A station's sprung contacts press on two of these to charge a parked vehicle at 29 V and 20 A. Each lies on a flat insulator, with the wall's outer face 3 mm further out. Seen from the middle of one, the other's middle is 28 mm away, and the edges of the steel opening are 16 mm away on the other side and 70 mm to either end. M4 countersunk screws, 48 mm to either side of the middle, hold it. They clamp its back on brass sleeves, 7 mm across, which pass through the insulator flush with its face; one of them carries the current to a cable lug behind. The contacts may slide along it as the vehicle stops. 240 a year, indoors.

Sliding contacts want a smooth face that stands clear of the steel. At 4 mm thick, the bar rises 1 mm above the wall, and its screws are countersunk to lie flush.

Copper keeps the drop small: 20 A through 18 × 4 mm is under 0.3 A/mm², so heating is negligible. The section is set by the contact's width and the screw heads, not by the current.

At 18 mm wide it leaves 10 mm to the other bar and 7 mm to the opening's edge. At 124 mm long it leaves 8 mm at each end, and gives the station room for error in the vehicle's stopping place. The ends have 4 mm corner radii. It is laser cut, countersunk in a jig and tumbled to take off the burr.

The model, in build123d:

```python
"""Charge bar."""

from build123d import *

CLEAR = {3: 3.4, 4: 4.5, 5: 5.5, 6: 6.6, 8: 9}
SUNK_HEAD = {4: 8.96, 6: 13.44}  # ISO 10642
BAR = (124, 18, 4)
BAR_SCREW_Y = 48


def pads(size, length, spots=((0, 0),), plane=Plane.XY, radius=0, mode=Mode.ADD):
    """Rectangular bosses that stand on a plane."""
    with BuildSketch(plane) as sketch:
        with Locations(*spots):
            RectangleRounded(*size[:2], radius) if radius else Rectangle(*size[:2])
    extrude(sketch.sketch, length, mode=mode)


def countersinks(d, depth, spots, plane):
    """Holes for ISO 10642 screws, into the face on a plane; their heads lie flush."""
    with Locations(*(plane.location * Pos(*spot) for spot in spots)):
        CounterSinkHole(CLEAR[d] / 2, SUNK_HEAD[d] / 2, depth, 90)


def level(z):
    return Plane.XY.offset(z)


with BuildPart() as bar:
    pads(BAR, BAR[2], radius=4)
    countersinks(4, BAR[2], [(-BAR_SCREW_Y, 0), (BAR_SCREW_Y, 0)], level(BAR[2]))

result = bar.part
```
